Twelve loose, wound stator teeth have to stay together as a ring while they are wired up and until a housing slides over them. Each tooth offers a 2.5 mm hole in both its ends, 61.8 mm from the motor's axis and 30 degrees from the next; the insulation on the teeth reaches out to 59.7 mm, and the housing's narrowest bore has a radius of 65 mm, with pins in its wall that stand in to 64 mm and pass over the front end. One piece is needed at each end of the stator, 20,000 a year, and it stays in the motor beside live windings at up to 155 °C.

It stays beside the winding, so it should insulate and bear the heat: PPS-GF40, injection moulded in one piece with its pegs.

The ring lies between radii of 60.1 and 63.5 mm, clear of the insulation inside and of the passing pins outside, and is 2.5 mm thick. Twelve pegs, 6 mm long, enter the teeth. They taper from 2.3 mm at the root to 2.1 mm at the tip. That finds twelve holes at once, releases from the mould and leaves 0.2 mm of play, so the housing, not this ring, sets the stator's final roundness.

The mould parts on the face that carries the pegs, so this face lies flat on the iron. The upper edges are rounded by 0.5 mm.

CAD program (CadQuery, mm):

```python
"""Retaining ring. z = 0 lies on the yoke; the pegs point to -z."""

import cadquery as cq

TEETH = 12
PEG_R = 61.8
PEG_D = 2.3
PEG_L = 6
RETAINER = (60.1, 63.5, 2.5)  # inner radius, outer radius, thickness

inner, outer, t = RETAINER
retainer = (
    cq.Workplane("XZ")
    .polyline([(inner, 0), (outer, 0), (outer - 0.05, t), (inner + 0.05, t)])
    .close()
    .revolve(360, (0, 0, 0), (0, 1, 0))
    .faces(">Z")
    .edges()
    .fillet(0.5)
)

peg = cq.Solid.makeCone(PEG_D / 2, PEG_D / 2 - 0.1, PEG_L, dir=cq.Vector(0, 0, -1))
pegs = cq.Workplane("XY").polarArray(PEG_R, 0, 360, TEETH).eachpoint(lambda loc: peg.moved(loc))

result = retainer.union(pegs)
```
